Design the lashing point by which an 1,800 kg field machine is held on its trailer. Each machine has four, two facing forward and two facing back, so 100 are needed a year.

- It is welded to a flat, upright face of a steel frame tube. The flat is at least 80 mm high and 60 wide.
- Straps pull away from that face, up to 45° downward, in the vertical plane along the machine.
- Braking at 0.8 g gives 14.1 kN. Two eyes share it, and at 45° each strap pulls with 10 kN.
- The strap hook needs a hole of at least 40 mm, in metal no thicker than 14.
- A sheet cover stands 140 mm ahead of the front faces.
- Outdoors, in mud; painted with the frame.

The pull lies in one vertical plane, so a single plate in that plane carries it without bending sideways. It is laser-cut from 10 mm S355, with no further work before welding.

The 48 mm hole takes the hook with room to turn. Its middle is 50 from the frame, and the plate ends at 90, well short of the cover. At least 15 mm of metal is left beside the hole: 10 kN over 2 x 15 x 10 mm² is 33 MPa.

At 45° the downward part is 7.1 kN. The pull's line passes through the hole's middle, 50 mm out, so the moment at the root is 355 N m. A root 76 high has 9,630 mm³, which gives 37 MPa in bending and about 46 with the direct pull. Those 76 mm also stay on the tube's 80 mm flat. The outer corners are rounded to 36, so that straps don't chafe.

The part in build123d (millimetres):

```python
"""Tie-down eye."""

from build123d import *

YOKE_T = 10
UP = (0, 0, 1)
RIGHT = (1, 0, 0)
HERE = Location()


def seat(at, out=UP):
    """The place of a screw or fitting: on the face where it bears, z away from the work."""
    return Location(Plane(at, z_dir=out))


def outline(corners, plane=Plane.XY):
    """A sketch through corners (u, v) or (u, v, radius)."""
    with BuildSketch(plane) as sketch:
        Polygon(*[c[:2] for c in corners], align=None)
        for u, v, radius in (c for c in corners if len(c) > 2):
            fillet(sketch.vertices().sort_by_distance((u, v, 0))[0], radius)
    return sketch.sketch


def plate(corners, plane, thickness, mode=Mode.ADD):
    extrude(outline(corners, plane), thickness, dir=plane.z_dir, mode=mode)


def drill(d, seats, depth=30, frame=HERE):
    """Holes along screws; frame is the piece's own place where the seats are the machine's."""
    with Locations(*[frame.inverse() * s * Pos(Z=0.5) for s in seats]):
        Cylinder(d / 2, depth + 0.5, align=(Align.CENTER, Align.CENTER, Align.MAX), mode=Mode.SUBTRACT)


with BuildPart() as p:
    plate([(0, -38), (90, -40, 36), (90, 40, 36), (0, 38)], Plane.YZ.offset(-YOKE_T / 2), YOKE_T)
    drill(48, [seat((YOKE_T / 2, 50, 0), RIGHT)])

result = p.part
```
